Behind the motor of a robot joint we need a plate that closes the motor's bore, holds the rotor's rear bearing and carries the brake and the electronics. Zero is the housing face it sits on; plus is away from the motor.

- Housing: 70.05 mm bore, four M3 threads at radius 41.5, at 45° and every 90°. The windings end at −4.
- Bearing 30 × 42 × 7, from −1.28 to 5.72, with a 2.28 mm retaining ring of 70 mm diameter over it.
- Brake, 70 mm across, seated at +8: three M3 on a 62 mm circle, at 0°, 120° and 240°.
- Control board: three M3 pillars at radius 43, at 60°, 180° and 300°.
- Heat posts: three M4 at radius 42.5, at 80°, 200° and 280°.
- Cables pass beyond 43 mm from the axis, at 0° and 240°.

Loads are up to 284 N from the bearing towards the brake, and 2 N m of braking. Heat from the motor drive comes down the posts. Yearly need: 1,800.

Rotor alignment comes first, so pilot and bearing seat are turned on one axis. The pilot is 70.04 mm across in the 70.05 bore and reaches in 3 mm, which leaves 1 mm to the windings.

The bearing seat is 42.01 mm across and ends in a shoulder with a 39.5 mm bore, which supports the outer ring only. The seat is 6.95 mm deep for a 7 mm bearing. A ring of full width therefore stands 0.05 proud, and the retainer clamps it before it touches the recess floor. But ball bearings may be up to 0.12 mm narrower: a 6.88 mm ring lies 0.07 below the floor, and the retainer alone would leave it loose. So each bearing is measured in its seat before the plate is fitted, and a steel shim of 39.7 × 41.8 mm, from a set in steps of 0.02 up to 0.12 thick, is laid between ring and retainer to bring it back to 0.05 proud. The recess is 70.3 mm across and leaves the retainer flush, so the brake lies flat.

I use 6061: it machines well and conducts the posts' heat into the housing. The flange is 8 mm thick and 94 mm across, which gives the pillars and posts full threads right through. A flat at 0° and a 9 mm notch at 240° are milled away for the cables; both begin 43 mm from the axis.

The part in FreeCAD (millimetres):

```python
"""Large brake plate. The housing face that it sits on, the brief's zero, lies at z = 88; plus is up."""

import math
import FreeCAD as App
import Part
from FreeCAD import Vector

SCREW_CLEAR = 3.4
BOND = 0.05
LEAD_IN = 0.5
FINE = 0.01  # play of each fit that centres the rotor on the joint's gear (H6 and h5); together they leave it 0.03 off at the worst
deck, boss_r, plate_d, plate_t, flat = 88, 41.5, 94, 8, 43
pillar_r, post_r = 43, 42.5
rear = (30, 42, 7)
stator = 70
brake, brake_pcd, brake_m = 70, 62, 3
PLATE_SCREWS = 4
PILLARS = 3
PILLAR_ANGLE = 60
POST_ANGLES = (80, 200, 280)
LEAD_NOTCH = 9
PILOT_L = 3
RETAINER_T = 2.28
RETAINER_NIP = 0.05  # the rear bearing's outer ring stands this far above the recess floor; a shim on it makes up for a narrower ring
RETAINER_PLAY = 0.3
RING_LEDGE = 1.25
MOTOR_PLUG = 240

# heights that follow from the above
pilot_z = deck - PILOT_L
brake_z = deck + plate_t
retainer_z = brake_z - RETAINER_T
rear_z = retainer_z - rear[2]


def polar(r, angle, z=0):
    return Vector(r * math.cos(math.radians(angle)), r * math.sin(math.radians(angle)), z)


def spaced(count, first=0):
    return [first + k * 360 / count for k in range(count)]


def chamfered(points):
    """Points (r, z) of an outline; a third number breaks that corner by so much."""
    out = []
    for before, here, after in zip(points[-1:] + points[:-1], points, points[1:] + points[:1]):
        for near in (before, after) if len(here) == 3 else ():
            step = here[2] / math.dist(here[:2], near[:2])
            out.append((here[0] + (near[0] - here[0]) * step, here[1] + (near[1] - here[1]) * step))
        out += [here] if len(here) == 2 else []
    return out


def half_section(points):
    """The face that a round piece is revolved from."""
    corners = [Vector(r, 0, z) for r, z in chamfered(points)]
    return Part.Face(Part.makePolygon(corners + corners[:1]))


def boss_angles():
    return spaced(PLATE_SCREWS, 45)


def pillar_angles():
    return spaced(PILLARS, PILLAR_ANGLE)


def brake_angles():
    return spaced(3)


def brake_plate_outline():
    """Outside from the pilot in the motor tube; inside from the retainer's recess over the rear bearing's seat to its shoulder."""
    pilot, seat, recess, floor = (stator + BOND - FINE) / 2, (rear[1] + FINE) / 2, (brake + RETAINER_PLAY) / 2, retainer_z - RETAINER_NIP
    shoulder = rear[1] / 2 - RING_LEDGE
    outside = [(pilot, pilot_z, LEAD_IN), (pilot, deck), (plate_d / 2, deck), (plate_d / 2, brake_z)]
    inside = [(recess, brake_z, 0.3), (recess, floor), (seat, floor, 0.3), (seat, rear_z), (shoulder, rear_z), (shoulder, pilot_z)]
    return outside, inside


outside, inside = brake_plate_outline()
plate = half_section([*outside, *inside]).revolve(Vector(0, 0, 0), Vector(0, 0, 1), 360)

# ways for the harness and the motor's lead
cuts = [
    Part.makeBox(plate_d, plate_d, plate_t, Vector(flat, -plate_d / 2, deck)),
    Part.makeCylinder(LEAD_NOTCH / 2, plate_t, polar(flat + LEAD_NOTCH / 2, MOTOR_PLUG, deck)),
]
for radius, angles, d in ((boss_r, boss_angles(), SCREW_CLEAR), (pillar_r, pillar_angles(), 3), (post_r, POST_ANGLES, 4), (brake_pcd / 2, brake_angles(), brake_m)):
    for angle in angles:
        cuts.append(Part.makeCylinder(d / 2, brake_z - pilot_z + 2, polar(radius, angle, pilot_z - 1)))

result = plate.cut(cuts)
Part.show(result)
```
